A bearing in an aluminium end cap takes thrust both ways. A shoulder holds its outer ring on one side; your part clamps it from the other.

Datum is the exposed face of the outer ring, which is 34 mm across with a 27 mm bore. Inside that ring are a seal and a 21 mm inner ring that turns. Going away from the bearing, the cap has a 36.4 mm relief for 2 mm, then an M36 x 1 thread from 2 to 8 mm. At 8 mm a buffer ring is fitted afterwards, so nothing may stand beyond that.

A spacer 18 mm across turns through the middle at up to 4,200 rpm. The load is 6,020 N against your part, repeated. It is tightened with 40 N m on the bench, by a 19 mm hexagon bit, and its thread is bonded into the cap so that it can't work loose. One per cylinder, 1,000 a year.

C45 is strong enough for the thread and for the broached drive. The nut is turned and threaded from bar, the hexagon is broached through, and the surface is blackened.

At 7.9 mm long it stays 0.1 mm short of the buffer. A nose, 1 mm long, 33.5 mm outside and 27.5 mm inside, presses only on the outer ring and keeps the nut off the seal and the turning inner ring.

About 5.2 mm of full thread engages. With friction as low as 0.1, the 40 N m clamps with about 10,700 N, and the load adds at most its 6,020 N. Taking half of the thread as shear area, 16,720 / (π × 35.4 × 5.2 / 2) gives 58 MPa. The cap's aluminium, 6061-T6, yields in shear at about 160 MPa, so it carries this.

The drive goes in the bore because there is no room for it outside the thread. The hexagon is 19.1 mm across flats to take the bit. The round bore of 19.3 mm clears the spacer by 0.65 mm all round.

The model, in FreeCAD:

```python
"""Ring nut. z = 0 is its end at the buffer; the nose meets the bearing's outer ring, the brief's datum, at z = 7.9."""

import math

import FreeCAD as App
import Part
from FreeCAD import Vector

LEAD_IN = 0.5
RING_NUT_D = 36
RING_NUT_L = 7.9
RING_SOCKET_AF, RING_NUT_BORE = 19.1, 19.3  # takes a 19 mm hexagon bit, and clears the spacer
RING_NOSE_D, RING_NOSE_BORE, RING_NOSE_L = 33.5, 27.5, 1
RING_THREAD_EDGE = 0.7


def half_section(*corners):
    """Half of a round piece's section from (diameter, z) corners; a third number is a chamfer."""
    points = [Vector(d / 2, 0, z) for d, z, *_ in corners]
    outline = []
    for i, (d, z, *size) in enumerate(corners):
        corner = points[i]
        if size:
            for neighbour in (points[i - 1], points[(i + 1) % len(points)]):
                outline.append(corner + (neighbour - corner).normalize() * size[0])
        else:
            outline.append(corner)
    return Part.Face(Part.makePolygon(outline + outline[:1]))


nose = RING_NUT_L - RING_NOSE_L
nut = half_section(
    (RING_NUT_BORE, 0, LEAD_IN), (RING_NUT_D, 0, RING_THREAD_EDGE), (RING_NUT_D, nose, RING_THREAD_EDGE), (RING_NOSE_D, nose),
    (RING_NOSE_D, RING_NUT_L), (RING_NOSE_BORE, RING_NUT_L), (RING_NOSE_BORE, nose), (RING_NUT_BORE, nose),
).revolve(Vector(0, 0, 0), Vector(0, 0, 1), 360)

socket_r = RING_SOCKET_AF / 2 / math.cos(math.pi / 6)
hexagon = [Vector(socket_r * math.cos(i * math.pi / 3), socket_r * math.sin(i * math.pi / 3), 0) for i in range(6)]
socket = Part.Face(Part.makePolygon(hexagon + hexagon[:1])).extrude(Vector(0, 0, RING_NUT_L))

result = nut.cut(socket).removeSplitter()
Part.show(result)
```
